- Takes the torque of the fourth mesh in a servo's gear train and passes it to the pinion it sits on.
- Seat: 12 hardened teeth of module 0.3, shift +0.35, shortened to 3.77 over the tips, root 3.06. They are 2.0 mm long up to a shoulder; the first 0.3 mm slopes.
- Driver: 9 teeth, module 0.3, 20°, shift +0.4, 5.55 mm from the wheel's axis. The ratio is 28:9.
- Height: from the top of the wheel below, the next gear starts at 2.4 mm. The seat runs from 0.2 to 2.2. Each shaft has 0.1 mm of end play.
- Radius: a case wall and a passing shaft both stand 4.55 mm from the axis.
- Stall: 0.34 N m, for seconds; greased; 290 rpm.
- One per servo, 2,000 a year.

At a pitch radius of 4.2 mm, 0.34 N m puts about 80 N on teeth of module 0.3. I make the ring of hardened 16MnCr5: turned, broached and hobbed.

It is 2.0 mm thick, as long as its seat. That leaves 0.2 mm to the gears above and below, and still 0.1 mm when one shaft uses its end play. With a shift of −0.4 to suit the driver, the 28 teeth reach 8.76 mm across, 0.17 mm inside the wall.

The hole is broached to the section of the pinion's teeth. It is 3.76 mm at the tips, a press of 0.01 mm, and 3.2 mm at the root, so only tips and flanks touch. Twelve flanks share the torque: 195 N over 12 x 0.28 x 1.7 mm is about 34 MPa. A plain round press would have to carry it all by friction.

CAD program (CadQuery, mm):

```python
"""Wheel 4. Origin: its underside, 0.2 mm above the top of the wheel below."""

from math import acos, cos, pi, radians, sin, tan
import cadquery as cq

MODULE, PRESSURE = 0.3, 20


class Gear:
    def __init__(self, teeth, shift, backlash, topped=0):
        self.teeth = teeth
        self.shift = shift
        self.backlash = backlash
        self.topped = topped

    @property
    def tip(self):
        return MODULE * (self.teeth + 2 + 2 * self.shift) - self.topped

    @property
    def root(self):
        return MODULE * (self.teeth - 2.5 + 2 * self.shift)


MESHES = ((8, 27, 0.45, 0.01), (9, 28, 0.4, 0.01), (10, 27, 0.4, 0.01), (9, 28, 0.4, 0.005), (12, 28, 0.35, 0.005))
TOPPING = 0.04  # off a pinion's diameter, so that its tips keep a land
PINIONS = {n: Gear(z, shift, thin, TOPPING) for n, (z, _, shift, thin) in enumerate(MESHES)}  # 0 is the motor's; pinion n drives wheel n + 1
WHEELS = {n: Gear(z, -shift, thin) for n, (_, z, shift, thin) in enumerate(MESHES, 1)}  # 5 is the output gear
FACE = {1: 0.6, 2: 0.7, 3: 1, 4: 2, 5: 3.4}
STUB_CUT, STUB_PRESS, STUB_ROOT_CLEAR = 0.3, 0.01, 0.1  # a wheel is pressed onto its pinion's shortened teeth


def polar(radius, angle):
    return radius * cos(angle), radius * sin(angle)


def flank(gear, tip, root):
    """Radius and half angle of a tooth, from its root to its tip."""
    alpha = radians(PRESSURE)
    pitch_r = MODULE * gear.teeth / 2
    base_r = pitch_r * cos(alpha)
    involute = lambda a: tan(a) - a
    half = (MODULE * (pi / 2 + 2 * gear.shift * tan(alpha)) - gear.backlash) / (2 * pitch_r) + involute(alpha)
    low = max(base_r, root / 2)
    radii = [low + (tip / 2 - low) * (k / 4) ** 1.5 for k in range(5)]
    return [(root / 2, half)] * (root / 2 < base_r) + [(r, half - involute(acos(base_r / r))) for r in radii]


def teeth(gear, tip=None, root=None):
    """A spur gear's section, with a tooth on +X."""
    tip, root = tip or gear.tip, root or gear.root
    side, step = flank(gear, tip, root), 2 * pi / gear.teeth
    section = cq.Workplane("XY").moveTo(*polar(root / 2, -side[0][1]))
    for k in range(gear.teeth):
        middle = k * step
        rising, falling = ([polar(r, middle + way * a) for r, a in side] for way in (-1, 1))
        if len(side) > 5:
            section = section.lineTo(*rising[1])
        section = (
            section.spline(rising[-4:], includeCurrent=True)
            .threePointArc(polar(tip / 2, middle), falling[-1])
            .spline(falling[-5:-1][::-1], includeCurrent=True)
        )
        if len(side) > 5:
            section = section.lineTo(*falling[0])
        section = section.threePointArc(
            polar(root / 2, middle + step / 2), polar(root / 2, middle + step - side[0][1])
        )
    return section.close()


def wheel_hole(n):
    """The toothed hole of wheel n: the section of its pinion's seat, as gear, tip and root."""
    gear = PINIONS[n]
    return gear, gear.tip - 2 * STUB_CUT - STUB_PRESS, round(gear.root + STUB_ROOT_CLEAR, 1)


n = 4

wheel = teeth(WHEELS[n]).extrude(FACE[n])
wheel = wheel.cut(teeth(*wheel_hole(n)).extrude(FACE[n]))

result = wheel
```
